A torch hose and three cables, 38 mm across together, pass through the hollow roll drive of a welding robot's forearm. The gearbox's inner shaft, with a 46 mm bore, spins round them at up to 2,500 rpm, and this part must keep them off it. The datum is the joint between the gearbox's output and the forearm's shaft. Ahead of it the shaft has a recess 50 mm wide and 14.3 mm deep, then a 46 mm bore. Behind it the spinning bore runs to 91 mm, and a fixed felt ring of 44 mm bore sits from 99 to 107 mm. The part turns with the forearm, 180° each way at 300°/s, while the hose's own liner stands still. Build rate is 300 a year.

There are only 4 mm a side between the bundle and the spinning bore, so this has to be a thin sleeve. I give it a 40 mm bore and 44 mm outside: 1 mm of air to the bundle, 2 mm of wall and 1 mm of air to the gearbox.

It is turned from acetal, which slides well on the liner and does no harm if it brushes the shaft.

A head of 49.8 mm, 14 mm long, drops into the recess and is trapped there when the gearbox is bolted on. It keeps 0.3 mm of end float and needs no fastening. The head alone holds the tube only roughly straight: 0.3 mm of end float across 49.8 mm, with 0.1 mm of play to the side, would let the far end wander about 0.7 mm, most of the 1 mm gap. So the tail runs 107 mm back, right through the felt ring, which steadies it.

The bore opens to 46 mm at the head, to meet the shaft's bore, and to 42 mm at the tail, so that no sharp edge meets the cables.

The part in CadQuery (millimetres):

```python
"""Hose tube."""

import cadquery as cq

ROLL_BORE = 46
HOSE_TUBE, HOSE_TUBE_HEAD = (40, 44, 107), (50, 14)  # a liner that floats in the reducer: bore, outside and length behind its head
HOSE_TUBE_SECTION = [(ROLL_BORE / 2, -HOSE_TUBE_HEAD[1]), (HOSE_TUBE_HEAD[0] / 2 - 0.1, -HOSE_TUBE_HEAD[1]), (HOSE_TUBE_HEAD[0] / 2 - 0.1, 0), (HOSE_TUBE[1] / 2, 0), (HOSE_TUBE[1] / 2, HOSE_TUBE[2] - 1.5),
                     (HOSE_TUBE[1] / 2 - 0.5, HOSE_TUBE[2]), (HOSE_TUBE[0] / 2 + 1, HOSE_TUBE[2]), (HOSE_TUBE[0] / 2, HOSE_TUBE[2] - 5), (HOSE_TUBE[0] / 2, -2)]

# A section of (radius, height) corners, revolved about the z axis.
result = cq.Workplane("XZ").polyline(HOSE_TUBE_SECTION).close().revolve(360, (0, 0, 0), (0, 1, 0))
```
